Everything that dips into a titrator's beaker hangs in this one part. It must lift out of its ring for rinsing and go back the same way round. Acids and alkalis run over it.

Origin: centre of the ring's top face. The ring has a 70.4 bore and is 112 across, with a 4.4 lug, 4 high, at radius 47 and 215°. Two screw heads, 5.7 across, stand 1.5 above its top face at x = ±7.5, y = 50.5. At the lowest position the beaker's rim is at z = -44 and its inside floor at z = -118; inside it is 60 wide at the top and 51 at the floor.

To hold: a central stirrer with a 25 mm neck and a 27 mm collar; three 12 mm electrodes, reaching 121.5 below the holder's top, with caps up to 20 across that taper at 45° to 12; and six 4 mm tubes with 8 to 10 mm collars, plus one spare place. All of it weighs up to 0.5 kg. Yearly need: 600.

Beside the stirrer's collar a 20 mm cap needs at least 23.5 of radius, but at the beaker's foot a 12 mm electrode must stay within 19.5. Upright bores can't do both. I lean all ten outer bores by 4.5°: electrodes at radius 25 on top end at 15.5.

PVC stands the chemicals. The body is turned, and the leaning bores are drilled in a jig; a mould would need a slide for each direction.

A spigot of 70 diameter and 12 deep locates it in the ring, and a 5 mm notch in its edge, open outward, takes the lug and sets the angle. The lowest 4 mm above the ring are only 94 across, which clears the ring's screw heads by 1.2. Above the ring it is 14 high and 98 across, with 48 flutes round the rim for wet fingers.

Electrode bores are 12.2 with a 45° cone on top, in which the caps hang. Tube bores are 4.2: five at radius 28, the temperature probe's at 25 and the spare at 21. The stirrer's bore is 25.2. At least 4 mm of wall remains between it and the electrodes, even at the spigot's foot.

CAD program (CadQuery, mm):

```python
"""Electrode holder."""

import math
import cadquery as cq

LEAD_IN = 0.5
RING_LUG_ANGLE = 215
HOLDER_SPIGOT, HOLDER_CONE_D, HOLDER_RIM_D, HOLDER_TOP_D, HOLDER_ZS, HOLDER_FLUTES = (70, 12), 94, 98, 84, (6, 12, 14), 48
PROBE_TILT, ELECTRODE_D, ELECTRODE_SEAT_D, STIRRER_NECK_D, TUBE_BORE = 4.5, 12, 15, 25, 4
ELECTRODES, THERMOMETER, DOSING_TIP = [(25, 270), (25, 30), (25, 150)], (25, 210), (28, 335)  # radius, angle
PUMP_TIPS, SUCTION_TUBE, SPARE_BORE = [(28, 70), (28, 355), (28, 110)], (28, 315), (21, 90)


def polar(radius, degrees):
    return radius * math.cos(math.radians(degrees)), radius * math.sin(math.radians(degrees))


def turned(*points):
    """A profile of (radius, z), revolved about Z."""
    return cq.Workplane("XZ").polyline(points).close().revolve(360, (0, 0, 0), (0, 1, 0))


LUG_R, LUG_D = HOLDER_CONE_D / 2, 5
(spigot_d, depth), (cone, rim, top) = HOLDER_SPIGOT, HOLDER_ZS


def probe_place(radius, angle):
    """On the holder's top, leaning out so that the tips gather in the beaker."""
    return cq.Location((0, 0, top), (0, 0, 1), angle) * cq.Location((radius, 0, 0), (0, 1, 0), PROBE_TILT)


HOLDER_BORES = [
    *((ELECTRODE_D + 0.2, p) for p in ELECTRODES),
    *((TUBE_BORE + 0.2, p) for p in (THERMOMETER, DOSING_TIP, *PUMP_TIPS, SUCTION_TUBE, SPARE_BORE)),
]
STIRRER_SEAT_D = STIRRER_NECK_D + 0.2
FLUTE_D, FLUTE_R = 3, HOLDER_RIM_D / 2 + 0.3

holder = turned(
    (STIRRER_SEAT_D / 2, -depth),
    (spigot_d / 2 - 1, -depth),
    (spigot_d / 2, 1 - depth),
    (spigot_d / 2, 0),
    (HOLDER_CONE_D / 2, 0),
    (HOLDER_CONE_D / 2, cone - 2),
    (HOLDER_RIM_D / 2, cone),
    (HOLDER_RIM_D / 2, rim),
    (HOLDER_TOP_D / 2 + 2, rim),
    (HOLDER_TOP_D / 2, top),
    (STIRRER_SEAT_D / 2 + LEAD_IN, top),
    (STIRRER_SEAT_D / 2, top - LEAD_IN),
)
holder = holder.cut(cq.Workplane("XY").polarArray(FLUTE_R, 0, 360, HOLDER_FLUTES).circle(FLUTE_D / 2).extrude(rim))
holder = holder.cut(cq.Workplane("XY").center(*polar(LUG_R, RING_LUG_ANGLE)).circle(LUG_D / 2).extrude(top))

for diameter, where in HOLDER_BORES:
    bore = cq.Workplane("XY").circle(diameter / 2).extrude(3 * top, both=True)
    holder = holder.cut(bore.val().moved(probe_place(*where)))

seat = turned((0, -ELECTRODE_SEAT_D / 2), (ELECTRODE_SEAT_D / 2 + 2, 2), (0, 2))
for where in ELECTRODES:  # each cap hangs in a cone
    holder = holder.cut(seat.val().moved(probe_place(*where)))

result = holder
```
